We need the rear wall of a fan-cooled power module, 50,000 a year. It lets out 10 l/s of warm air and keeps out a 12 mm test finger.

Datum: centre of the rear face; x right seen from the front, z up, depth forwards.
- Case opening: 81 wide, 123 high; only 121 high left of x −21.5, where inner flanges lie. M3 screws come through roof and floor at x −12 and 14, 7.5 deep.
- Mains plug, 14 wide × 34 high, passes through at x −26.9, z 0. Its ribs stand out 2 mm above and below, and bear on the inside of the wall.
- A circuit board's tongue, 1.6 × 80.9 high, passes through at x 31.9, z 0.
- Two 5 mm self-clinching guide pins, pressed into the wall, point rearwards at x 9, z ±52.
- The board's outer face is at x 32.7. There, 5 mm sleeves, 3 long, stand at z ±53, 9 deep. Through them the wall takes up to 100 N of plugging force, without clamping the board sideways.

Air and stiffness both have to come out of one thin wall, so I stamp it from 1 mm galvanised steel in a progressive die.

The vents are 5 mm squares at 6.2 mm pitch, well under the 12 mm finger. After leaving room for the plugs and pins, 154 remain: 38.5 cm², so 10 l/s leaves at 2.6 m/s.

Lips 15 mm deep fold forwards along roof and floor, 122.8 mm over their outsides, with tapped M3 collars for the four case screws. They start at x −20, clear of the case's flanges.

Each lip carries an ear, bent to lie beside the board. Its 5.3 mm hole slides along the 5 mm sleeve with 1 mm free on either face, so it holds fore and aft but doesn't pull the board sideways. At 50 N an ear sees 50 × 8.4 / (11.5² / 6) = 19 MPa.

The plug's window is 15 × 35 mm, small enough to trap its ribs. The tongue's window is 11 × 88 mm, which leaves 3.5 mm or more round the board.

The model, in FreeCAD:

```python
"""Rear grid. The centre of its rear face lies at (0, 275, 67); x runs right, z up and y to the rear, against the brief's depth."""

import FreeCAD as App
import Part
from FreeCAD import Vector

SIDES = (-1, 1)
SHEET, BEND_R, EDGE_BREAK = 1, 1, 0.2
CASE_W, CASE_H, CASE_Z, CASE_END = 83, 125, 67, 275
M3 = 3
COLLAR_H = 1
GRID_W, GRID_H, GRID_LIP, GRID_PLAY, EAR_W, EAR_GAP = 80.4, 117, 15, 0.1, 11.5, 97
GRID_OUT = CASE_H - 2 * (SHEET + GRID_PLAY)
GRID_SCREW_XS, GRID_SCREW_Y = (-12, 14), CASE_END - 7.5
VENT, VENT_PITCH, VENT_COUNT = 5, 6.2, (12, 18)
GUIDE_D = 5
GUIDES = [(9, side * 52) for side in SIDES]
BOARD_T = 1.6
BOARD_Y = 45
BOARD_W = 116
STANDOFF_L = 6
PILLAR_L = 65
PILLARS = [(111, 5), (141, 111), (221, 5), (221, 111)]
OUTPUT_MOUNTS = [(x, BOARD_W - y) for x, y in PILLARS]
MAINS = App.Placement(
    Vector(STANDOFF_L - CASE_W / 2, BOARD_Y, CASE_Z - BOARD_W / 2),
    App.Rotation(Vector(0, 1, 0), Vector(0, 0, 1), Vector(1, 0, 0)),
)
OUTPUT = MAINS * App.Placement(
    Vector(0, BOARD_W, PILLAR_L + 2 * BOARD_T), App.Rotation(Vector(1, 0, 0), 180)
)


def place(location, x, y, z):
    """The world coordinates of a point given in a board's frame."""
    return location.multVec(Vector(x, y, z))


SLEEVE_L = 3
EAR_HOLE = 5.3
EAR_MOUNTS = OUTPUT_MOUNTS[2:]
OUTPUT_X = place(OUTPUT, 0, 0, 0).x
EAR_X = OUTPUT_X + (SLEEVE_L - SHEET) / 2
GRID_LIP_XS = (-20, EAR_X - BEND_R)
SHROUD_W = 34
SHROUD_H = 14
WINDOWS = [
    (place(MAINS, 0, 0, BOARD_T + SHROUD_H / 2).x, 0, SHROUD_H + 1, SHROUD_W + 1),
    (place(OUTPUT, 0, 0, BOARD_T / 2).x, 0, 11, 88),
]
VENT_GRID = [
    ((i - (VENT_COUNT[0] - 1) / 2) * VENT_PITCH, (j - (VENT_COUNT[1] - 1) / 2) * VENT_PITCH)
    for i in range(VENT_COUNT[0])
    for j in range(VENT_COUNT[1])
]
VENTS = [
    (px, pz)
    for px, pz in VENT_GRID
    if all(
        abs(px - x) > (w + VENT) / 2 + SHEET or abs(pz - z) > (h + VENT) / 2 + SHEET
        for x, z, w, h in WINDOWS + [(*at, 8, 8) for at in GUIDES]
    )
]


def rounded_block(width, bottom, depth, length, radius):
    """A block from y = bottom to y = depth, its two long bottom edges rounded."""
    block = Part.makeBox(width, depth - bottom, length, Vector(-width / 2, bottom, 0))
    edges = [
        e
        for e in block.Edges
        if abs(e.CenterOfMass.y - bottom) < 1e-6 and abs(e.CenterOfMass.z - length / 2) < 1e-6
    ]
    return block.makeFillet(radius, edges)


def channel(width, depth, length, plane):
    """A sheet bent to a U: its back lies on the x axis, its legs point to +y."""
    outer = rounded_block(width, 0, depth, length, BEND_R + SHEET)
    inner = rounded_block(width - 2 * SHEET, SHEET, depth, length, BEND_R)
    sheet = outer.cut(inner)
    sheet.Placement = plane
    return sheet


back = App.Placement(
    Vector(GRID_LIP_XS[0], CASE_END, CASE_Z),
    App.Rotation(Vector(0, 0, 1), Vector(0, -1, 0), Vector(1, 0, 0)),
)
ears = App.Placement(
    Vector(EAR_X + SHEET, CASE_END - GRID_LIP, CASE_Z),
    App.Rotation(Vector(0, 0, -1), Vector(-1, 0, 0), Vector(0, 1, 0)),
)
grid = channel(GRID_OUT, GRID_LIP, GRID_LIP_XS[1] - GRID_LIP_XS[0], back)
grid = grid.fuse(channel(GRID_OUT, EAR_W, EAR_W, ears))
grid = grid.cut(
    Part.makeBox(
        4 * SHEET,
        GRID_LIP,
        EAR_GAP,
        Vector(EAR_X - 2 * SHEET, CASE_END - GRID_LIP, CASE_Z - EAR_GAP / 2),
    )
)
for x, y in EAR_MOUNTS:
    grid = grid.cut(
        Part.makeCylinder(EAR_HOLE / 2, SLEEVE_L, place(OUTPUT, x, y, 0), Vector(1, 0, 0))
    )

# Extruded holes, tapped M3, rising from the sheet's inner face.
for side in SIDES:
    inward = Vector(0, 0, -side)
    for x in GRID_SCREW_XS:
        inner = Vector(x, GRID_SCREW_Y, CASE_Z + side * (GRID_OUT / 2 - SHEET))
        grid = grid.fuse(Part.makeCylinder((M3 + SHEET) / 2, COLLAR_H, inner, inward))
        grid = grid.cut(
            Part.makeCylinder(
                M3 / 2, 2 * (SHEET + COLLAR_H), inner - inward * (SHEET + COLLAR_H), inward
            )
        )

plate = Part.makeBox(
    GRID_W, SHEET, GRID_H, Vector(-GRID_W / 2, CASE_END - SHEET, CASE_Z - GRID_H / 2)
)
rear_face = max(plate.Faces, key=lambda face: face.CenterOfMass.y)
grid = grid.fuse(plate.makeChamfer(EDGE_BREAK, rear_face.Edges)).removeSplitter()
for x, z in GUIDES:
    grid = grid.cut(
        Part.makeCylinder(GUIDE_D / 2, SHEET, Vector(x, CASE_END, CASE_Z + z), Vector(0, -1, 0))
    )

# What a square punch takes from the rear grid.
for places, w, h in [([(x, z)], w, h) for x, z, w, h in WINDOWS] + [(VENTS, VENT, VENT)]:
    holes = []
    bevels = []
    for x, z in places:
        left, right = x - w / 2, x + w / 2
        low, high = CASE_Z + z - h / 2, CASE_Z + z + h / 2
        holes.append(Part.makeBox(w, SHEET, h, Vector(left, CASE_END - SHEET, low)))
        bevels.append(
            Part.makeWedge(
                left, CASE_END - EDGE_BREAK, low, low - EDGE_BREAK, left - EDGE_BREAK,
                right, CASE_END, high, high + EDGE_BREAK, right + EDGE_BREAK,
            )
        )
    grid = grid.cut(holes).cut(bevels)

result = grid.removeSplitter()
Part.show(result)
```
